Behind a robot's steel traverse beam, a cable chain rolls out and back. Its lower run needs a floor. 600 a year.

Datums: the beam's back face, its underside, and its free end.

- The chain is 74 mm wide, from 28 to 102 mm off the back face, and 35 mm high. With its lines it weighs about 1.5 kg/m.
- Its fixed foot rests 2 mm above the underside, on two M4 screws 57 and 73 mm off the back face, 820 mm before the free end.
- At full travel the lower run lies straight to 93 mm past the free end.
- A socket bracket stands at the same height on two M4 screws, 50 and 94 mm off the back face, 1,055 mm before the free end.
- The beam's M4 earth screw sits 930 mm before the free end, 55 mm above the underside.
- Up to 5 mm below the underside is free.
- The beam's back is 100 mm high, with 12 mm corners, and its wall is 10 mm thick.
- The screws that hold the piece to the beam must be reachable with the chain in place.

This is a long, lightly loaded trough, so it is laser cut from 1.9 mm steel, folded twice and powder coated. The floor's thickness brings the chain's foot to its 2 mm height, with 0.1 mm to spare over the beam's underside.

The inner leg is 70 mm high and lies against the beam. Its six M5 screws sit 55 mm up, above the 35 mm chain, and the outer leg is only 30 mm high, so a key reaches them straight over both. The earth screw's hole is in the same row.

The floor is 1,190 mm long. The inner leg stops at 1,070 mm, just before the beam's end. From there the floor runs on as a flat tongue with 10 mm corners, far enough to lie under the straight run at full travel.

The sheet is too thin for M4 threads, so four holes take clinch nuts for the chain's foot and the socket bracket. The nuts stand 2 mm out below the floor, within the 5 mm that is free there.

CAD program (OpenSCAD, mm):

```openscad
// Traverse tray. x runs toward the beam's free end, from 1,080 mm before it; y runs away from the beam, from 55 mm off its back face; z runs up from the floor's lower face, 0.1 mm above the beam's underside.

$fn = 96;
eps = 0.1;

CLEARANCE_4 = 4.5;
CLEARANCE_5 = 5.5;
SHEET = 1.9;
SHANK = 5.4;  // self-clinching M4 nut

TRAVERSE_TRAY = [1190, 110, [70, 30]];
TRAY_LEGS = [1070, 920];  // the traverse tray's floor runs on past its legs, under the chain's loop at the end of the stroke
CORNER = 10;

TRAVERSE_TRAY_HOLES = [for (x = [50 : 200 : TRAY_LEGS[0] - 1]) x];
BEAM_EARTH_HOLE = 150;
LEG_HOLES_Z = 55;
CHAIN_NUTS = [[259.5, 2], [259.5, 18]];
INLET_NUTS = [[25, -5], [25, 39]];
TRAY_HALF = TRAVERSE_TRAY[1] / 2 - 2 * SHEET;
TONGUE = TRAY_HALF - SHEET;

function arc(r, from, to, steps = 24) =
    [for (i = [0 : steps])
        let (a = from + (to - from) * i / steps)
        [TRAY_HALF + r * cos(a), 2 * SHEET + r * sin(a)]];

module floor_sheet() {
    linear_extrude(SHEET)
        hull() {
            translate([0, -TONGUE])
                square([TRAVERSE_TRAY[0] - CORNER, 2 * TONGUE]);
            for (y = [-1, 1] * (TONGUE - CORNER))
                translate([TRAVERSE_TRAY[0] - CORNER, y])
                    circle(CORNER);
        }
}

// A leg folded up from the floor's +y edge, with a strip of the floor.
module flange(long, high) {
    rotate([90, 0, 90])
        linear_extrude(long)
            polygon(concat(
                [[TONGUE - SHEET, 0]],
                arc(2 * SHEET, -90, 0),
                [[TRAY_HALF + 2 * SHEET, high], [TRAY_HALF + SHEET, high]],
                arc(SHEET, 0, -90),
                [[TONGUE - SHEET, SHEET]]
            ));
}

module leg_hole(d, x) {
    translate([x, SHEET - TRAVERSE_TRAY[1] / 2 + eps, LEG_HOLES_Z])
        rotate([90, 0, 0])
            cylinder(d = d, h = SHEET + 2 * eps);
}

module traverse_tray() {
    difference() {
        union() {
            floor_sheet();
            mirror([0, 1, 0])
                flange(TRAY_LEGS[0], TRAVERSE_TRAY[2][0]);
            flange(TRAY_LEGS[1], TRAVERSE_TRAY[2][1]);
        }
        for (x = TRAVERSE_TRAY_HOLES)
            leg_hole(CLEARANCE_5, x);
        leg_hole(CLEARANCE_4, BEAM_EARTH_HOLE);
        for (spot = concat(CHAIN_NUTS, INLET_NUTS))
            translate([spot[0], spot[1], -eps])
                cylinder(d = SHANK, h = SHEET + 2 * eps);
    }
}

traverse_tray();
```
